This part closes the hollow front right arm of a 249 g drone from below, and stands the craft on the ground. u runs outward from the arm's hinge, v toward the nose, heights from the floor.

The arm's channel is open from u 20 and spans v 0.4 to 8.5. It ends in a round cup, 17.4 mm inside, about the motor axis at u 82.6, v 6.7. The arm's underside falls from 36.3 mm at u 20 to 33.5 mm at the motor. Bosses for M1.4 screws end 2.3 mm above it, at u 27, 45 and 63, v 4.5. The motor's seat has its lower face at 36.8 mm. Two of the motor's M1.6 screws, on a 9 mm circle at 120° and 240° from u, may pass through this part. The third, at 0°, has its head under the seat, 3.2 mm across and 1.3 mm high. Three motor leads, each 0.7 mm thick, come down through a slot in the seat at u 74.8 to 78, v 4.1 to 9.3, and run along the channel to the hinge with the aerial's 0.6 mm lead.

The foot's centre is at u 85.6, v 5.7: a rubber pad 1.1 mm thick with a 2.6 x 2.8 mm stem. A 20 x 2.2 mm film aerial must stand upright, away from the motor. Allow the craft's whole weight, 2.5 N, sideways on the foot.

Cover and leg are one PC-ABS moulding, which saves a joint at the most loaded place. The cover is 1.1 mm thick and follows the channel with 0.1 mm of play a side. Three bosses meet those in the arm, with the screw heads sunk.

The leg tapers from 6.6 x 7.2 mm to 4.6 x 4.8 mm over 32 mm. It is hollow with 1 mm walls: the aerial lies inside, its lead passes up into the cup, and the foot's stem plugs the tip. At the root, 2.5 N sideways at the sole gives 2.5 x 33 = 83 N mm, about 2 MPa.

Thin cover alone would flex under that moment, so a thick pad fills the cup up to the motor's seat. Two motor screws clamp 2 mm of it, in 3.9 mm counterbores, and tie the leg straight to the motor. The pad is cut away for the motor leads and for the third screw's head. Beyond the motor the rim has a flat at u 90.6, where the mould's gate lies sunk.

The part in build123d (millimetres):

```python
"""Right leg strip."""

import math
from functools import cache
from build123d import *

WALL = 1.2  # shells
THIN = 1.0  # arms, frame and gimbal
DRAFT = math.tan(math.radians(1))
COVE = 0.6
GAP = 0.1  # at seams
FAR = 130  # beyond every piece


class Arm:
    """Sizes of a left arm: u runs along it from the hinge, v across, and heights are those in the craft."""

    def __init__(self, **sizes):
        self.__dict__.update(sizes)

    def under(self, u):
        """Height of the sloping underside."""
        (u0, z0), (u1, z1) = self.keel[-2:]
        return z0 + (z1 - z0) * (u - u0) / (u1 - u0)

    def place(self, side):
        return Pos(side * self.hinge[0], self.hinge[1]) * Rot(0, 0, 90 - side * (90 - self.heading))

    def at(self, side, u, v, z):
        return (self.place(side) * Pos(u, side * v, z)).position


FRONT = Arm(hinge=(23.5, -30), heading=-27, fold=116.6, way=1, eye=38.7, neck=44.6, motor=(82.6, -6.7), bell=48, middle=-4.5, screws=[27, 45, 63], blends=(2.5, 2.5),
            rows=[(0, -5.4, 0.5, 44.6), (9, -9.4, 0.5, 44.6), (14.2, -9.4, 0.5, 44.6), (16.8, -9.4, 0.5, 46.3), (78, -9.4, 0.5, 43.2)], keel=[(16.5, 38.7), (20, 36.3), (95, 32.9)])
CUP_D = 19.4
CUP_SEAT = 10
LEG_AT, LEG_TOP, LEG_TIP, FOOT_H = (3, 1), (6.6, 7.2), (4.6, 4.8), 1.1  # from the motor's axis
STRIP_FROM, STRIP_T, STRIP_BOSS, STRIP_FLAT = 20.5, 1.1, 2.3, 8  # closing strips under the arms; a flat this far beyond the motor's axis sinks the gate
LEG_SCREWS, LEG_PAD_T, LEG_COUNTERBORE = (120, 240), 2, 3.9  # these two screws of a front motor also hold the leg; DIN 974
EYE_D = 12
MOTOR_PCD = 9


def outline(corners, inset=0.0, plane=Plane.XY):
    """A closed outline through corners (a, b, radius), drawn in by inset."""
    points = [Vector(c[0], c[1]) for c in corners]
    sense = math.copysign(1, sum(a.cross(b).Z for a, b in zip(points, points[1:] + points[:1])))
    runs = []
    for k, corner in enumerate(corners):
        a, b = (points[k] - points[k - 1]).normalized(), (points[(k + 1) % len(points)] - points[k]).normalized()
        turn = math.atan2(a.cross(b).Z, a.dot(b))
        at = points[k] + Vector(0, 0, sense).cross(a + b) * (inset / (1 + a.dot(b)))
        if len(corner) < 3 or not corner[2]:
            runs.append([at])
            continue
        radius = max(corner[2] - inset * math.copysign(1, turn * sense), 0.2)
        reach = radius * math.tan(abs(turn) / 2)
        runs.append([at - a * reach, at + (b - a).normalized() * (radius / math.cos(turn / 2) - radius), at + b * reach])
    edges = []
    for run, after in zip(runs, runs[1:] + runs[:1]):
        edges += [Edge.make_three_point_arc(*run)] if len(run) > 1 else []
        edges.append(Edge.make_line(run[-1], after[0]))
    return Wire(edges).moved(plane.location)


def prism(corners, *levels, plane=Plane.XY):
    """A solid through an outline at levels (height, inset)."""
    return Solid.make_loft([outline(corners, inset, plane.offset(z)) for z, inset in levels], ruled=True)


def slab(corners, z0, z1, inset=0.0, plane=Plane.XY):
    """A straight extrusion of an outline."""
    return Solid.extrude(Face(outline(corners, inset, plane.offset(z0))), plane.z_dir * (z1 - z0))


def taper(corners, z0, z1, inset=0.0, plane=Plane.XY):
    """An extrusion that narrows by the draft from z0 to z1."""
    return prism(corners, (z0, inset), (z1, inset + abs(z1 - z0) * DRAFT), plane=plane)


def oblong(a0, a1, b0, b1, radius=0.0):
    return [(a0, b0, radius), (a1, b0, radius), (a1, b1, radius), (a0, b1, radius)]


def block(x0, x1, y0, y1, z0, z1):
    return slab(oblong(x0, x1, y0, y1), z0, z1)


def rod(at, d, z0, z1, plane=Plane.XY):
    return Solid.make_cylinder(d / 2, abs(z1 - z0), Plane(plane.from_local_coords((*at, min(z0, z1))), plane.x_dir, plane.z_dir))


def post(at, d, z0, z1, plane=Plane.XY):
    """A boss or core pin from its root at z0 to its tip at z1, d across there."""
    base = Plane(plane.from_local_coords((*at, z0)), plane.x_dir, plane.z_dir * math.copysign(1, z1 - z0))
    return Solid.make_cone(d / 2 + abs(z1 - z0) * DRAFT * 0.7, d / 2, abs(z1 - z0), base)


def polar(radius, angle, about=(0, 0)):
    return about[0] + radius * math.cos(math.radians(angle)), about[1] + radius * math.sin(math.radians(angle))


ALONG_Y = Plane((0, 0, 0), (1, 0, 0), (0, -1, 0))  # sketches in (x, z), extruded toward the nose


def arm_bar(arm, inset=0.0):
    """The bar of a left arm, reaching below its underside; with an inset, the channel in it."""
    low, sections = arm.keel[-1][1] - 2, []
    for k, (u, v0, v1, top) in enumerate(arm.rows):
        if inset and k == 0:
            share = (EYE_D / 2 - 0.2) / arm.rows[1][0]
            u, v0, v1, top = (a + (b - a) * share for a, b in zip(arm.rows[0], arm.rows[1]))
        elif inset and k < len(arm.rows) - 1 and arm.neck in (top, arm.rows[k - 1][3]) and arm.rows[k + 1][3] != top:
            u += inset
        top, edge = top - inset, 0.45
        half = [(inset - (arm.eye - low) * DRAFT, low), (inset + (top - edge - arm.eye) * DRAFT, top - edge), (inset + (top - arm.eye) * DRAFT + edge, top)]
        sections.append(outline([(v1 - a, z) for a, z in half] + [(v0 + a, z) for a, z in half[::-1]], 0, Plane.YZ.offset(u)))
    return Solid.make_loft(sections, ruled=True)


def under_keel(arm, lift=0.0):
    """All that lies under an arm."""
    line = [(-FAR, arm.eye), *arm.keel[:-1], (FAR, arm.under(FAR))]
    return slab([(u, z + lift) for u, z in line] + [(FAR, -FAR), (-FAR, -FAR)], -FAR, FAR, plane=ALONG_Y)


def motor_holes(arm):
    return [polar(MOTOR_PCD / 2, a, arm.motor) for a in (0, 120, 240)]


def leg(inset=0.0, past=0.0):
    """The tapered leg under a front motor; with an inset, its hollow."""
    u, v = (a + b for a, b in zip(FRONT.motor, LEG_AT))
    top, sections = FRONT.under(u), []
    for z in (top + 0.6 + past, FOOT_H - past):
        length, width = (tip + (root - tip) * (z - FOOT_H) / (top - FOOT_H) for root, tip in zip(LEG_TOP, LEG_TIP))
        sections.append(outline(oblong(u - length / 2, u + length / 2, v - width / 2, v + width / 2, 1.4), inset, Plane.XY.offset(z)))
    return Solid.make_loft(sections, ruled=True)


def strip_counterbores(arm):
    heads = [rod(polar(MOTOR_PCD / 2, a, arm.motor), LEG_COUNTERBORE, 0, arm.bell - CUP_SEAT - WALL - LEG_PAD_T) for a in LEG_SCREWS if arm is FRONT]
    return [rod((u, arm.middle), 3, arm.under(u) - 1, arm.under(u) + STRIP_BOSS - THIN) for u in arm.screws] + heads


def leg_pad():
    """Fills a front cup under the motor's seat, with ways for the leads and room for the third screw's head"""
    (u, v), top = FRONT.motor, FRONT.bell - CUP_SEAT - WALL
    across = (v + FRONT.middle) / 2
    with BuildPart() as pad:
        add(post(FRONT.motor, CUP_D - 2 * (THIN + COVE), FRONT.under(u) - 1, top))
        add(taper(oblong(0, u + STRIP_FLAT, -FAR, FAR), FRONT.under(u) - 1, top, 0.1), mode=Mode.INTERSECT)
        add(under_keel(FRONT, 0.5), mode=Mode.SUBTRACT)
        add([block(u - 10, u - 5, across - 1.6, across + 1.6, FRONT.under(u - 8) + STRIP_T, top), block(u - 6, u + 2, v - 0.1, v + 1.1, top - 1.4, top)], mode=Mode.SUBTRACT)
        add([rod(motor_holes(FRONT)[0], 3.6, top - 1.6, top), *(rod(polar(MOTOR_PCD / 2, a, FRONT.motor), 1.8, 0, top) for a in LEG_SCREWS)], mode=Mode.SUBTRACT)
    return pad.part


@cache
def left_strip(arm):
    """The front ones carry the legs, on a thick pad. Closes the arm's channel from below"""
    end = arm.motor[0] + STRIP_FLAT
    with BuildPart() as strip:
        add(arm_bar(arm, THIN + GAP))
        add(post(arm.motor, CUP_D - 2 * (THIN + GAP), arm.keel[-1][1] - 2, arm.bell - CUP_SEAT - WALL))
        add(slab([(u, arm.under(u) + lift) for u, lift in ((STRIP_FROM, 0), (end, 0), (end, STRIP_T), (STRIP_FROM, STRIP_T))], -20, 20, plane=ALONG_Y), mode=Mode.INTERSECT)
        add([rod((u, arm.middle), 4.9, arm.under(u) + 0.5, arm.under(u) + STRIP_BOSS) for u in arm.screws])
        if arm is FRONT:
            add([leg(), leg_pad()])
            add(leg(THIN, 3), mode=Mode.SUBTRACT)
        else:
            add([rod(polar(7, a, arm.motor), 1.6, arm.under(arm.motor[0]) + 0.5, arm.bell - CUP_SEAT - WALL) for a in (60, -60)])  # bear on the motor's seat
        add(strip_counterbores(arm), mode=Mode.SUBTRACT)
        add([rod((u, arm.middle), 1.6, arm.under(u), arm.under(u) + STRIP_BOSS) for u in arm.screws], mode=Mode.SUBTRACT)
    return strip.part


shape = left_strip(FRONT)
plane = Plane.XZ

with BuildPart() as other:
    add(mirror(shape, plane, mode=Mode.PRIVATE))

result = other.part
```
